Two feet of a toy robot each have a wheel axle, a plain 3 mm steel bar with a knurl from 2.2 to 7.1 mm off the gearbox's middle plane, that this gear must turn without slipping on it, 200,000 a year. A 15-tooth pinion of module 0.5, without profile shift, drives it at 5 to 3 from 10 mm away, with teeth from 1.5 to 5.5 mm off that plane; the pinion's own larger wheel fills the space up to 1.5 mm, and the case's inner wall is at 7.6 mm. The motor brings 0.03 N m at most, but when a child pushes the robot along, the two wheels' slip clutches can send back up to 0.14 N m together.

Being pushed, not driving, is the worst case: 0.14 N m on a 6.25 mm pitch radius is 22 N at the teeth. The ratio gives 25 teeth. They are 3 mm wide and lie wholly within the pinion's length, which puts about 22.4 / (3 × 0.5 × 0.34) = 44 MPa at their roots. Acetal bears that for the short time that a push lasts, and runs quietly on the pinion.

The gear starts at 2.2 mm, so it passes the pinion's larger wheel with 0.7 mm between them. A 6.4 mm hub carries on from the teeth to 7.4 mm, 0.2 mm short of the case. It lengthens the grip on the axle to 5.2 mm and limits the axle's end play on that side.

The bore is 2.94 mm, 0.06 mm under the bar, and is pressed over the knurl, so the torque does not hang on friction alone. The moulding has no undercut.

CAD program (CadQuery, mm):

```python
"""Axle gear."""

import math
import cadquery as cq

DRAFT = 1
PLAY = 0.2  # between mouldings
MODULE = 0.5
BACKLASH = 0.1
AXLE_TEETH = 25
GEAR_W = 3
GEAR_STEP = 3.7
AXLE_D = 3
PRESS = 0.06
CASE_WALL = 1.6
CASE_HALF = 9.2


def tan(angle):
    return math.tan(math.radians(angle))


def polar(radius, angle):
    return radius * math.cos(math.radians(angle)), radius * math.sin(math.radians(angle))


LEAD = math.pi * MODULE


def toothed(teeth, z0, z1, shift=0):
    """A 20 degree involute spur gear, with a tooth on +X."""
    pitch = MODULE * teeth / 2
    base, tip, root = pitch * math.cos(math.radians(20)), pitch + min(1 + shift, 1.2) * MODULE, pitch + (shift - 1.25) * MODULE
    low = max(base, root + 0.05)

    def half_angle(r):
        roll = math.acos(min(base / r, 1))
        return math.degrees((LEAD + 4 * shift * MODULE * tan(20) - BACKLASH) / (4 * pitch) + tan(20) - math.radians(20) - math.tan(roll) + roll)

    step = 360 / teeth
    outline = cq.Workplane("XY", origin=(0, 0, z0)).moveTo(*polar(low, -half_angle(low)))
    for k in range(teeth):
        middle = 360 * k / teeth
        rising, falling = ([polar(r, middle + side * half_angle(r)) for r in (low, (low + tip) / 2, tip)] for side in (-1, 1))
        outline = (
            outline.threePointArc(rising[1], rising[2])
            .lineTo(*falling[2])
            .threePointArc(falling[1], falling[0])
            .lineTo(*polar(root, middle + half_angle(low)))
            .lineTo(*polar(root, middle + step - half_angle(low)))
            .lineTo(*polar(low, middle + step - half_angle(low)))
        )
    return outline.wire().extrude(z1 - z0)


low = GEAR_STEP - GEAR_W / 2
top = CASE_HALF - CASE_WALL - PLAY
hub = cq.Workplane("XY", origin=(0, 0, low + GEAR_W)).circle(6.4 / 2).extrude(top - low - GEAR_W, taper=DRAFT)

result = (
    toothed(AXLE_TEETH, low, low + GEAR_W)
    .union(hub)
    .faces(">Z")
    .workplane(origin=(0, 0, top))
    .hole(AXLE_D - PRESS)
)
```
